- Sets how deep a bevel pinion meshes in a robot's wrist. The pinion runs in a steel cartridge, and this part lies between the cartridge's flange and the cast fork.
- Datum: the cartridge's axis. +x points to the fork's nearby outer flank, -x to its middle.
- Cartridge body: Ø32. Its flange has two ears of radius 5.5 at y = ±21, each with an M4 screw.
- Recess in the fork: radius 17 round the axis on the +x side and 8.5 round each screw. Toward -x it is open for more than 30.
- Gap to fill: 0.2 to 0.8, found at assembly.
- Pinion thrust: about 120 N. Runs in oil.
- Two a robot, 2,000 a year.

Only the two ears carry load, so the shim is two pads under them, joined so that the fitter handles one piece and both ears get the same thickness.

A full ring has no room: toward the flank the recess leaves just 1 between its wall and the cartridge. So the shim is open on that side, and its band runs round the other, where the recess is wide. The band is 5.7 at its middle.

The inside is Ø32.6 and slips over the body. Each pad follows its ear's radius of 5.5 and has a 4.5 hole for the M4 screw, which also keeps the shim in place.

It is laser-cut from spring-steel strip, which comes rolled to thickness. One program cuts the set from 0.2 to 0.8, drawn at 0.5. The same piece, turned round, fits the cartridge on the other flank.

The part in CadQuery (millimetres):

```python
"""Cartridge shim. It is open toward the fork's flank."""

import math
import cadquery as cq

CLEAR = {3: 3.4, 4: 4.5, 5: 5.5, 6: 6.6, 8: 9, 10: 11, 12: 13, 16: 18.5}
SHIM = 0.5  # the middle of a set from 0.2 to 0.8; the fitter picks the one that gives the bevel pinion its right depth of mesh
CARTRIDGE_D = (32, 25)
CARTRIDGE_BOLTS = [(0, -21), (0, 21)]
CARTRIDGE_EAR = 5.5

back_x, back_r = -6, CARTRIDGE_D[0] / 2
ear_y = CARTRIDGE_BOLTS[1][1]

# direction from the ear's centre to the point where the slanted flank touches it
touch = math.atan2(-ear_y, back_x) % math.tau - math.acos((CARTRIDGE_EAR - back_r) / math.hypot(back_x, ear_y))


def on_ear(angle):
    """The point of the upper ear's rim at an angle from +x."""
    return CARTRIDGE_EAR * math.cos(angle), ear_y + CARTRIDGE_EAR * math.sin(angle)


ear_mid = on_ear(touch / 2)
ear_end = on_ear(touch)
back_end = (back_x + back_r * math.cos(touch), back_r * math.sin(touch))

bore = cq.Workplane("XY").circle(CARTRIDGE_D[0] / 2 + 0.3).extrude(SHIM)
bolt_holes = cq.Workplane("XY").pushPoints(CARTRIDGE_BOLTS).circle(CLEAR[4] / 2).extrude(SHIM)

shim = (
    cq.Workplane("XY")
    .moveTo(CARTRIDGE_EAR, -ear_y)
    .lineTo(CARTRIDGE_EAR, ear_y)
    .threePointArc(ear_mid, ear_end)
    .lineTo(*back_end)
    .threePointArc((back_x - back_r, 0), (back_end[0], -back_end[1]))
    .lineTo(ear_end[0], -ear_end[1])
    .threePointArc((ear_mid[0], -ear_mid[1]), (CARTRIDGE_EAR, -ear_y))
    .close()
    .extrude(SHIM)
    .cut(bore)
    .cut(bolt_holes)
)

result = shim
```
